When power fails, a 4 mm steel pin drops 3 mm, parallel to a motor shaft and 28 mm from its axis, and must catch the shaft within a quarter turn. The part asked for is what the pin catches. It sits on the shaft's 25 mm journal between two hard washers, 35 mm across, which turn with the shaft and are pressed together by springs; it has to slip between them at 1.8 N m, so that the gear behind isn't broken. The pin may fall at 3,030 rpm, and the blow is estimated at 1.4 kN. Drawn back, the pin's tip stands 1 mm above the part. The springs lie below and a nut above; setting the slip with that nut moves the part by up to 0.3 mm down or 0.55 mm up. Fixed legs around it leave a circle of 78 mm. A film of oil is likely. 1,500 a year.

Catching the shaft within a quarter turn takes four spokes. More would catch it sooner but leave the pin less room to fall between them at speed.

The part is flat, so I laser-cut it from 2 mm spring steel. The pin starts 1 mm above and falls 3 mm, so it covers the full thickness. With the nut at its lowest setting the gap is 1.3 mm and the pin still covers 1.7 mm; at its highest the pin, drawn back, clears the spokes by 0.45 mm. The hub matches the washers at 35 mm, and its 25.25 mm bore turns freely on the journal. The spokes end at 30 mm radius, 2 mm beyond the pin's centre.

The blow sets the spokes' shape. They taper from 7 mm at the hub to 2 mm at the tip, so that they bend along their length instead of only at the root. The worst place is at 20.6 mm radius, where a spoke is 5.5 mm wide and 1.4 kN × 7.4 mm gives about 1,030 MPa, which hardened spring steel bears elastically. Corners of 4 mm radius ease the root. The force of the blow is still to be tested.

The model, in CadQuery:

```python
"""Large brake star."""

import cadquery as cq

journal = 25
star_tip = 30
star_t = 2
spoke = (7, 2)
spoke_root = 4
clutch_d = 35
STAR_SPOKES = 4
STAR_PLAY = 0.25


def brake_star_shape():
    """Springs clamp it between two hard washers. It is set to slip at 1.8 N m in a large joint and 0.3 in a small one: more than the load puts back
    through a gear without losses (1.1 and 0.11), and less than the gear bears (2.8 and 0.53). With an oil film (friction 0.1 to 0.2) that takes
    600 to 300 N and 165 to 82 N, which the nut reaches 0.3 below and 0.55 above its place as drawn.
    It is light, and its tapered spokes spring along their whole length when the pin falls in at full speed."""
    root, tip = (width / 2 for width in spoke)
    arm = (
        cq.Workplane("XY")
        .polyline([(clutch_d / 2 - 1, -root), (star_tip, -tip), (star_tip, tip), (clutch_d / 2 - 1, root)])
        .close()
        .extrude(star_t)
    )
    star = cq.Workplane("XY").circle(clutch_d / 2).extrude(star_t)
    for k in range(STAR_SPOKES):
        star = star.union(arm.rotate((0, 0, 0), (0, 0, 1), k * 360 / STAR_SPOKES))

    inside = star_tip - 1
    roots = cq.selectors.BoxSelector((-inside, -inside, -1), (inside, inside, star_t + 1))
    star = star.edges("|Z").edges(roots).fillet(spoke_root)
    return star.faces(">Z").workplane(origin=(0, 0, star_t)).hole(journal + STAR_PLAY)


result = brake_star_shape()
```
